The battery of a robotic mower goes in through its rear wall. The door must seal that opening and hold the battery still, also when the packed mower is dropped from half a metre.

Datum: the centre of the opening, on the plane of the screw bosses; x across, y up, z inward, in mm.

- Opening: 218 × 101 at its mouth, corner radius 3.5, narrowing inward by 1° a side. A 3 mm foam gasket, 3.8 wide, lies round it and is squeezed to 2.
- Bosses for 4.2 thread-forming screws: (±119, ±30) and (±40, ±61).
- Battery: 1.5 kg, 213 wide, rear face at z 10, underside at y -49, height 75 or 77. In that place the foam at its front is squeezed by about 1 mm and pushes it toward the door.
- Foam pads on its top: 30 × 30 and 8 thick, centred at x ±85, z 33.
- Outdoors, rain and splashed mud.
- Opened by the customer with a screwdriver.
- 20,000 a year.

A flat plate could seal the opening but would leave the battery loose, so the door carries its own ribs. It is moulded in PP-GF30, which is stiff enough between screws and does not mind water.

The plate is 251 × 134 × 3 mm with eight 4.8 mm holes. A rim 5 mm high and 2.2 mm thick enters the opening and locates the gasket.

At x ±85 a rib 10 mm deep presses on the battery's rear face and pushes it into its front foam. Above it a second rib reaches 43 mm inward, over the top pads. It squeezes them by about 2 mm on the 75 mm battery and 4 mm on the 77 mm one, so one door serves both. The rib's end is cut back 11 mm long and 4.6 mm high, so that it rides up onto the foam as the door closes.

Everything inside points along z, and the mould needs no slides.

The model, in CadQuery:

```python
"""Battery door. Z points into the mower. Two ribs press the battery onto its front pads, and two longer ones ride up onto those on its top."""

import math
import cadquery as cq

WALL, COVER_WALL = 3.5, 3.0                     # load-bearing mouldings; covers
CLEAR = 4.8
DRAFT = 0.6
BATTERY = (53, 213, 75)
BATTERY_X = -31.5
BATTERY_Z = 78
PAD_Y = 85
HEADROOM = 5.5
RIB_LEAD_IN = (12, 5)
HATCH = (217, 100)
HATCH_X = -68
HATCH_Z = 127
HATCH_SCREWS = [(a * y, b * z) for y, z in ((119, 30), (40, 61)) for a in (-1, 1) for b in (-1, 1)]


def rib(x, a, b, tip, t=2.0):
    """A rib along Y from a to b, t thick at its tip."""
    lean = tip * math.tan(math.radians(DRAFT))
    return (
        cq.Workplane("XY", origin=(x, (a + b) / 2, 0))
        .rect(t + 2 * lean, b - a + 2 * lean)
        .extrude(tip, taper=DRAFT)
    )


def hatch_outline(grow=0.0):
    return cq.Sketch().rect(HATCH[0] + 2 * grow, HATCH[1] + 2 * grow).vertices().fillet(3 + grow).reset()


DOOR = (HATCH[0] + 34, HATCH[1] + 34)

back, top = BATTERY_X - BATTERY[0] / 2 - HATCH_X, BATTERY_Z + BATTERY[2] + HEADROOM - HATCH_Z
tip, (run, rise) = back + 33, RIB_LEAD_IN

part = (
    cq.Workplane("XY")
    .rect(*DOOR)
    .extrude(-COVER_WALL)
    .edges("|Z")
    .fillet(12)
    .faces(">Z")
    .workplane(origin=(0, 0, 0))
    .pushPoints(HATCH_SCREWS)
    .hole(CLEAR)
)

# the rim that locates the gasket
rim = cq.Workplane("XY").placeSketch(hatch_outline()).extrude(5, taper=1)
rim = rim.cut(cq.Workplane("XY").placeSketch(hatch_outline(-2.2)).extrude(5, taper=-1))
part = part.union(rim)

for y in (-PAD_Y, PAD_Y):
    part = part.union(rib(y, 3 - HATCH[1] / 2, top + 2, back, 1.8))
    part = part.union(rib(y, top + 0.4, HATCH[1] / 2 - 4, tip, 1.4))
    lead_in = (
        cq.Workplane("YZ", origin=(y, 0, 0))
        .polyline([(top, tip - run), (top + rise, tip), (top, tip)])
        .close()
        .extrude(WALL, both=True)
    )
    part = part.cut(lead_in)

result = part
```
